Two upright guide posts of a sprung robot wheel need their heads tied to the frame, and the wheel's springs need something to push against. Taking the frame wall's outer face and the level of the post tops as datum, the posts are 12 mm thick with an M6 thread in the top, stand 47 mm out from the wall and 90 mm apart, and the wall has two M5 threads 20 mm higher at the same spacing; round each post a 32 mm coil spring and a 25 mm stop sleeve inside it press up with as much as 105 N, and the overhung wheel pushes the two heads sideways with about 90 N together. The wheel leaves 68 mm from the wall and a cover leaves 35 mm above the posts, the place is indoors but sees mop water, and 400 are made a year.

The job is a short tie with a flat underside, so an angle of 3 mm steel, laser-cut and bent once, does it without a tool of its own. Powder coat keeps mop water off.

The level leg reaches 63 mm from the wall and is 124 mm long, which just covers both springs. The post screws clamp it to the post heads, so the spring force goes into the posts and hardly bends the sheet. The upright leg is 32 mm high and takes the wall screws. The 90 N act about 19 mm below those screws, which gives roughly 10 MPa across the leg.

The posts must take their spacing from the sliding part, not from this one. The holes are therefore wide: 7 mm for M6 and 6.6 mm for M5. The free corners are rounded to 5 mm.

CAD program (CadQuery, mm):

```python
"""Spring yoke. Ties the posts' heads to the frame wall, and takes the springs."""

import cadquery as cq

SHEET, BEND_R = 3, 3  # bent brackets
FRAME_X = 93
POST_X = 143
POST_Y = 45
POST_TOP = 170
YOKE_L, YOKE_EDGE, YOKE_TOP, YOKE_SCREW_Z = 124, 159, 202, 190
SIDES = (-1, 1)
CLEAR = {3: 3.4, 4: 4.5, 5: 5.5, 6: 6.6, 8: 9}  # ISO 273 medium

back = FRAME_X + SHEET
width, height = YOKE_EDGE - back, YOKE_TOP - POST_TOP
bend = BEND_R + SHEET

yoke = (
    cq.Workplane("XZ")
    .moveTo(0, height)
    .lineTo(0, bend)
    .tangentArcPoint((bend, 0), relative=False)
    .lineTo(width, 0)
    .lineTo(width, SHEET)
    .lineTo(bend, SHEET)
    .tangentArcPoint((SHEET, bend), relative=False)
    .lineTo(SHEET, height)
    .close()
    .extrude(YOKE_L / 2, both=True)
    .edges("(|Z and >X) or (|X and >Z)")
    .fillet(5)
)
yoke = (
    yoke.copyWorkplane(cq.Workplane("XY"))
    .pushPoints([(POST_X - back, s * POST_Y) for s in SIDES])
    .circle(7 / 2)
    .cutThruAll()
)
yoke = (
    yoke.copyWorkplane(cq.Workplane("YZ"))
    .pushPoints([(s * POST_Y, YOKE_SCREW_Z - POST_TOP) for s in SIDES])
    .circle(CLEAR[6] / 2)
    .cutThruAll()
)

result = yoke
```
